If both the controller and a limit switch fail, a strut's piston runs outward at up to 24 mm/s into the end of its tube with up to 10.4 kN, the motor's push at the 13 A where its drive cuts off, and a buffer must keep metal from hitting metal. The spinning rotor of the motor brings about 2 J more. The buffer lies against the flat end of a bush and its ring, in the gap between a 57.94 mm rod that slides through it and the tube's 64 mm bore, which has two grooves 8 wide and 3 deep along it. The piston's face reaches out to 62.9 mm. Grease is present. Every millimetre of thickness costs stroke, so 3 mm is the most allowed. Make 120 a year.

NBR withstands the grease and, as hard sheet, needs no mould: a laser cuts the ring.

The bore is 58.5 mm, which keeps 0.28 mm off the sliding rod. The outside is 63.5 mm, 0.25 mm inside the tube. The gaps are small on purpose. At 10.4 kN the piston presses on about 423 mm², or 25 MPa, and loose rubber would squeeze out sideways. Here it soon fills the gaps and is shut in between rod and tube. Only at the two grooves can it still escape, so a hard hit calls for a check of the ring. The rotor's 2 J come on top of the steady push as a short blow, and so thin a ring softens only part of it. One strut must therefore be run into this stop at full speed, and its ring looked at, before the ring is released.

I make it 2 mm thick, to save stroke. It is a last buffer that should hardly ever be touched, not a spring for daily use. It is bonded to the bush's end, so that the rod cannot drag it along.

The part in CadQuery (millimetres):

```python
"""Outer stop."""

import cadquery as cq

STOP_D = 63.5
STOP_T = 2
OUTER_STOP_BORE = 58.5

result = (
    cq.Workplane("XY")
    .circle(STOP_D / 2)
    .circle(OUTER_STOP_BORE / 2)
    .extrude(STOP_T)
)
```
